- Fixed base of a welding robot: carries the swivel reducer and houses the coiled cables under it. 4,000 a year.
- Datum: sole z = 0, swivel axis vertical, X forward.
- Stand: four M16 on a 260 mm square; 12 mm dowels at (136, ±100).
- Reducer: face at z = 118, 150 mm spigot, nine M10 at radius 64, in threes at 0, 120 and 240° (±22°). It is greased from the side through a way at radius 50, 300°.
- Fixed cable tube on the axis: 76 mm flange, 6 mm thick, three M4 on a 62 mm circle.
- Turning skirt above z = 174; its stop dog runs at radius 147 to 164, down to z = 161.5, and must be stopped at the rear, at 171.5° each way, on a polyurethane buffer glued over the base's stop block.
- Cable coils: z = 12 to 90, up to 229 mm across their centre lines, on and under a turning disc (236 mm across, z = 44 to 49) that goes in from below; tied at radius 127 (205°, z = 62; 155°, z = 33).
- Bottom cover: 268 mm, eight M4 on 256 mm, at z = 12.
- Rear connector plate: 234 mm wide, z = 2 to 133, at x = -222; six M5 at y = 0 and ±108, z = 10 and 126.
- Threads from behind: M6 for the zero mark at (-167, 100, 149), M6 for the earth screw at (-184, 90, 30).
- Loads: 890 N·m swivel, 2,500 N·m tilting.
- Dust and splashes.

The base has to join a stiff deck, a closed cable room and a rear box. Welding that from plate would take many seams and still need milling, so at 4,000 a year it is sand cast in iron, upright round two cores.

The drum is 292 mm across with walls of about 8 mm. Its deck is 18 mm thick under the reducer, because it takes the reducer's nine screws, and 11 mm from there out to the drum's wall. Each carries 890/(9×0.064) = 1.5 kN from the swivel torque. The 8.5 mm grease way runs inside the deck, with a rib round it below.

The foot is 300 mm square and 20 mm thick. Tilting across the corners puts about 2,500/0.368 = 6.8 kN on one M16, which is little for that size.

Two bars on cast pillars hold the cable ties, and a ledge with a 242 mm opening takes the bottom cover. The stop block stands on the rear box, in the dog's path. Faces and seats are milled from below, above and behind; the grease inlet and the zero mark's hole are drilled in a jig.

The model, in build123d:

```python
"""Base."""

import math
from functools import cache
from typing import NamedTuple
from build123d import *

PITCH = {3: 0.5, 4: 0.7, 5: 0.8, 6: 1, 8: 1.25, 10: 1.5, 12: 1.75, 16: 2}
CLEAR = {3: 3.4, 4: 4.5, 5: 5.5, 6: 6.6, 8: 9, 10: 11, 16: 18}
MILLED_PLAY = 0.08  # on seats that are too large for the boring head and centre no motor on its reducer
LEAD_IN = 0.5
STOCK = 2.5  # cast on faces that are machined
DRAFT = 1.5
WAY = {"+X": Vector(1, 0, 0), "-X": Vector(-1, 0, 0), "+Y": Vector(0, 1, 0), "-Y": Vector(0, -1, 0), "+Z": Vector(0, 0, 1), "-Z": Vector(0, 0, -1)}


class Cut(NamedTuple):
    """A machined feature: it is cut from the side `way`, `depth` below its points, and clears what stands `above` them."""
    kind: str  # drill, duct (a blind grease way), tap, ream, spot (a screw head's seat), seat (a bore that fits), bore, face
    way: str
    points: list
    d: float | tuple  # a rectangular face: its two sides and its corner radius
    depth: float = 0
    above: float = 0


def point(way, at, u=0, v=0):
    """The point at `at` on the axis of `way`; u and v are the other two coordinates, in the order x, y, z."""
    return {"X": (at, u, v), "Y": (u, at, v), "Z": (u, v, at)}[way[-1]]


def cut(kind, way, at, places, d, depth=0, above=0):
    return Cut(kind, way, [point(way, at, *p) for p in places], d, depth, above)


def polar(r, angle, centre=(0, 0)):
    return centre[0] + r * math.cos(math.radians(angle)), centre[1] + r * math.sin(math.radians(angle))


def circle_of(count, pcd, start=0, centre=(0, 0)):
    return [polar(pcd / 2, start + 360 * k / count, centre) for k in range(count)]


def corners_of(a, b, centre=(0, 0)):
    return [(centre[0] + i * a / 2, centre[1] + j * b / 2) for i, j in ((1, 1), (-1, 1), (-1, -1), (1, -1))]


def oblong(u0, u1, v0, v1, r=0):
    return [(u0, v0, r), (u1, v0, r), (u1, v1, r), (u0, v1, r)]


def sector(r0, r1, angle, half, r=0):
    """Four corners between two radii, `half` degrees to each side of the angle."""
    return [(*polar(radius, angle + side * half), r) for radius, side in ((r0, -1), (r1, -1), (r1, 1), (r0, 1))]


def stand(way, at, u=0, v=0, turn=0):
    """The place of a piece whose own Z points along `way`; its X lies along the first other axis, turned by `turn`."""
    return Plane(point(way, at, u, v), x_dir=point(way, 0, 1, 0), z_dir=WAY[way]).location * Rot(0, 0, turn)


MIDDLE = [(0, 0)]
FOOT, FOOT_T, DRUM_D, BASE_H, BASE_WALL = 300, 20, 292, 172, 8
BOX_X, BOX_HALF, BOX_H = -222, 120, 136
BASE_BOLTS, BASE_DOWELS, JACK_HOLES = corners_of(260, 260), [(136, 100), (136, -100)], corners_of(200, 272)
MARK_LUG = oblong(-167, -141, 72, BOX_HALF - 8, 4)
DECK_Z, DECK_T = 118, 18  # the deck that carries the reducer
SWIVEL_CARRIER_D = 150
SWIVEL_CARRIER_BOLTS = [polar(64, a + b) for a in (0, 120, 240) for b in (-22, 0, 22)]
TUBE_SCREWS = circle_of(3, 62, 60)
SWIVEL_WAYS, SWIVEL_DUCT_D, SWIVEL_DUCT_Z = circle_of(3, 100, 300), 8.5, 109  # grease rises from the base past the reducer's cranks
PANEL_WINDOW = oblong(-102, 102, 17, 118, 12)
PANEL_SCREWS = [(y, z) for y in (-108, 0, 108) for z in (10, 126)]
FRAME_EARTH = (90, 30)
FRAME_EARTH_X = -184
BOTTOM_Z = 12
BOTTOM_D = 268
BOTTOM_HOLE = 242
BOTTOM_SCREWS = circle_of(8, 256, 22.5)
PILLAR_R, TIE_BAR_D, BASE_TIES = 127, 8, [(205, 62), (155, 33)]  # angle, z: bars on cast pillars, which the harness and the welding feed are tied to
STOP_BLOCK = sector(138, 178, 180, 3.5, 2)
STOP_Z = (158, 171.5)
BASE_CUTS = [
    cut("bore", "-Z", DECK_Z - DECK_T, MIDDLE, 156, 0, 5),
    cut("drill", "-Z", DECK_Z - DECK_T, SWIVEL_CARRIER_BOLTS, CLEAR[10], DECK_T + 4),
    cut("drill", "-Z", 0, BASE_BOLTS, CLEAR[16], FOOT_T),
    cut("ream", "-Z", 0, BASE_DOWELS, 12, FOOT_T + 1),
    cut("tap", "-Z", 0, JACK_HOLES, 8, FOOT_T + 3),
    cut("face", "-Z", 5, MIDDLE, (60, 340, 0), 0, 5),
    cut("bore", "-Z", BOTTOM_Z, MIDDLE, BOTTOM_D + 2, 0, STOCK),
    cut("tap", "-Z", BOTTOM_Z, BOTTOM_SCREWS, 4, 8),
    cut("face", "+Z", BASE_H, MIDDLE, 300, 0, STOCK),
    cut("seat", "+Z", DECK_Z + 4, MIDDLE, SWIVEL_CARRIER_D + MILLED_PLAY, 4),
    cut("seat", "+Z", DECK_Z, MIDDLE, 76, 6),
    cut("bore", "+Z", DECK_Z - 6, MIDDLE, 48, DECK_T - 5),
    cut("tap", "+Z", DECK_Z - 6, TUBE_SCREWS, 4, DECK_T - 4),
    cut("duct", "+Z", DECK_Z, SWIVEL_WAYS[:1], SWIVEL_DUCT_D, DECK_Z - SWIVEL_DUCT_Z + 1),
    cut("spot", "+Z", FOOT_T - 1, BASE_BOLTS, 28, 0, 4),
    cut("tap", "+Z", BOX_H, [(BOX_X + 9, y) for y in (-54, 54)], 6, 9),
    cut("face", "-X", BOX_X, [(0, BOX_H / 2)], (260, 160, 0), 0, 5),
    cut("tap", "-X", BOX_X, PANEL_SCREWS, 5, 10),
    cut("spot", "-X", FRAME_EARTH_X, [FRAME_EARTH], 22, 0, STOCK),
    cut("tap", "-X", FRAME_EARTH_X, [FRAME_EARTH], 6, 12),
]
BASE_SOLE = cut("face", "-Z", 0, [(-38, 0)], (400, 320, 0), 0, STOCK)
BASE_MARK = cut("tap", "-X", MARK_LUG[0][0], [(100, 149)], 6, 10)
SWIVEL_INLET = cut("tap", "-Y", -142, [(SWIVEL_WAYS[0][0], SWIVEL_DUCT_Z)], 10, 13, 2)
SWIVEL_DUCT = SWIVEL_INLET._replace(kind="duct", d=SWIVEL_DUCT_D, depth=98)


def outline(way, at, corners):
    """A flat face square to `way`, through corners (u, v) or (u, v, radius)."""
    spots, runs = [Vector(point(way, at, *c[:2])) for c in corners], []
    for k, corner in enumerate(corners):
        here = spots[k]
        back, on = (spots[k - 1] - here).normalized(), (spots[(k + 1) % len(spots)] - here).normalized()
        r, half = corner[2] if len(corner) > 2 else 0, math.radians(back.get_angle(on)) / 2
        runs.append((here + back * (r / math.tan(half)), here + (back + on).normalized() * (r / math.sin(half) - r), here + on * (r / math.tan(half))) if r else (here,))
    edges = []
    for run, following in zip(runs, runs[1:] + runs[:1]):
        edges += [Edge.make_three_point_arc(*run)] if len(run) > 1 else []
        edges.append(Edge.make_line(run[-1], following[0]))
    return Face(Wire(edges))


def inset(corners, by):
    """The same corners, moved inward."""
    spots = [Vector(*c[:2]) for c in corners]
    sense, out = math.copysign(1, sum(a.cross(b).Z for a, b in zip(spots, spots[1:] + spots[:1]))), []
    for k, corner in enumerate(corners):
        a, b = (spots[k] - spots[k - 1]).normalized(), (spots[(k + 1) % len(spots)] - spots[k]).normalized()
        moved = spots[k] + Vector(-a.Y - b.Y, a.X + b.X) * (sense * by / (1 + a.dot(b)))
        r = corner[2] if len(corner) > 2 else 0
        out.append((moved.X, moved.Y, max(r - by * math.copysign(1, sense * a.cross(b).Z), 1) if r else 0))
    return out


def block(way, start, end, corners, draft=0, edge=0):
    """The outline drawn out from start to end, narrowing by the draft, with its far edge rounded."""
    with BuildPart() as part:
        if draft:
            loft([outline(way, start, corners), outline(way, end, inset(corners, abs(end - start) * math.tan(math.radians(draft))))], ruled=True)
        else:
            extrude(outline(way, start, corners), abs(end - start), dir=point(way, math.copysign(1, end - start)))
        if edge:
            fillet(part.edges().group_by(getattr(Axis, way[-1]))[-1 if end > start else 0], edge)
    return part.part


def turned(profile, way="Z", centre=(0, 0)):
    """A profile of (diameter, position) or (diameter, position, radius), revolved."""
    flat = {"X": "Z", "Y": "Z", "Z": "Y"}[way[-1]]
    corners = [((h, d / 2) if way[-1] == "X" else (d / 2, h)) + tuple(r) for d, h, *r in profile]
    with BuildPart() as part:
        revolve(outline(flat, 0, corners).translate(point(way, 0, *centre)), Axis(point(way, 0, *centre), point(way, 1)))
    return part.part


def rod(d, start, end, way="Z", centre=(0, 0), bore=0):
    return turned([(bore, start), (d, start), (d, end), (bore, end)], way, centre)


def cutter(feature):
    """What one place of a machined feature takes away, under z = 0."""
    kind, _, _, d, depth, above = feature
    top = above + 0.5
    if isinstance(d, tuple):
        return block("Z", -depth, top, oblong(-d[0] / 2, d[0] / 2, -d[1] / 2, d[1] / 2, d[2]))
    if kind == "tap":
        core, drilled = d - PITCH[d], depth + 2 * PITCH[d]
        return turned([(0, top), (d, top), (d, -depth), (core, -depth), (core, -drilled), (0, -drilled - 0.18 * core)])
    if kind == "duct":
        return turned([(0, top), (d, top), (d, -depth), (0, -depth - 0.18 * d)])
    if kind == "seat":
        return turned([(0, top), (d + 2 * LEAD_IN, top), (d + 2 * LEAD_IN, 0), (d, -LEAD_IN), (d, -depth), (0, -depth)])
    return rod(d, -depth, top)


def machine(*features):
    """Cuts machined features out of the part that is being built."""
    for feature in features:
        tool = cutter(feature)
        add([Pos(p) * stand(feature.way, 0) * tool for p in feature.points], mode=Mode.SUBTRACT)


@cache
def base_body():
    with BuildPart() as part:
        add(turned([(0, -STOCK), (DRUM_D + 5, -STOCK), (DRUM_D + 3, FOOT_T + 2), (DRUM_D, FOOT_T + 10, 20), (DRUM_D - 6, BASE_H + STOCK), (0, BASE_H + STOCK)]))
        side = [(-40, BOX_HALF - 9), (-148, BOX_HALF - 9, 6), (-156, BOX_HALF + 2, 8), (BOX_X - 5, BOX_HALF + 2, 8)]
        add(block("Z", -STOCK, BOX_H, side + [(x, -y, *r) for x, y, *r in side[::-1]], 1.1, 4))
        fillet([e for e in part.edges(Select.NEW) if e.center().Z > 0], 5)
        add(block("Z", -STOCK, FOOT_T, oblong(-FOOT / 2, FOOT / 2, -FOOT / 2, FOOT / 2, 14), DRAFT, 2))
        add(block("Z", FOOT_T - 2, 160, inset(MARK_LUG, -2.5), 1.1, 2))  # pillar for the zero mark
        add([block("Z", BOX_H - 2, STOP_Z[0], oblong(-188, -138, -24, 24, 6), DRAFT, 2), block("Z", *STOP_Z, STOP_BLOCK, DRAFT)])  # swivel stop
    return part.part


@cache
def base_rooms():
    bore = DRUM_D - 2 * BASE_WALL
    with BuildPart() as under:
        add(turned([(0, -30), (bore - 4, -30), (bore, -STOCK), (bore - 4, DECK_Z - 10, 8), (190, DECK_Z - 10, 8), (160, DECK_Z - DECK_T - STOCK, 8), (0, DECK_Z - DECK_T - STOCK)]))
        add(block("X", BOX_X - 5, BOX_X + 18, PANEL_WINDOW))
        add(block("X", BOX_X + 16, -162, oblong(-110, 110, 9, BOX_H - BASE_WALL, 10), 0, 6))
        add(block("X", -175, -60, oblong(-96, 96, 12, 96, 12)))
        for (angle, z), side in zip(BASE_TIES, (1, -1)):
            add(Rot(0, 0, angle) * (rod(12, BOTTOM_Z, DECK_Z, "Z", (PILLAR_R + 1, 18 * side)) + rod(TIE_BAR_D, 18 * side, -10 * side, "Y", (PILLAR_R, z))), mode=Mode.SUBTRACT)
        add(rod(22, -FOOT / 2, -60, "Y", (SWIVEL_WAYS[0][0], SWIVEL_DUCT_Z)), mode=Mode.SUBTRACT)  # rib round the grease duct
        add(rod(DRUM_D, BOTTOM_Z - STOCK, BOTTOM_Z + 12, bore=BOTTOM_HOLE), mode=Mode.SUBTRACT)  # ledge for the bottom cover
        add(block("X", FRAME_EARTH_X - STOCK, -150, oblong(FRAME_EARTH[0] - 12, BOX_HALF, 0, FRAME_EARTH[1] + 8, 6)), mode=Mode.SUBTRACT)  # earth boss
    with BuildPart() as well:
        add(turned([(0, BASE_H + 25), (bore - 10, BASE_H + 25), (bore - 6, BASE_H + STOCK), (bore - 10, DECK_Z + 1, 8), (184, DECK_Z + 1), (176, DECK_Z + 4), (0, DECK_Z + 4)]))
        add(rod(42, DECK_Z - DECK_T - STOCK, DECK_Z + 6))
    return under.part, well.part


with BuildPart() as part:
    add(base_body())
    add(base_rooms(), mode=Mode.SUBTRACT)
    machine(BASE_SOLE, *BASE_CUTS, BASE_MARK, SWIVEL_INLET, SWIVEL_DUCT)

result = part.part
```
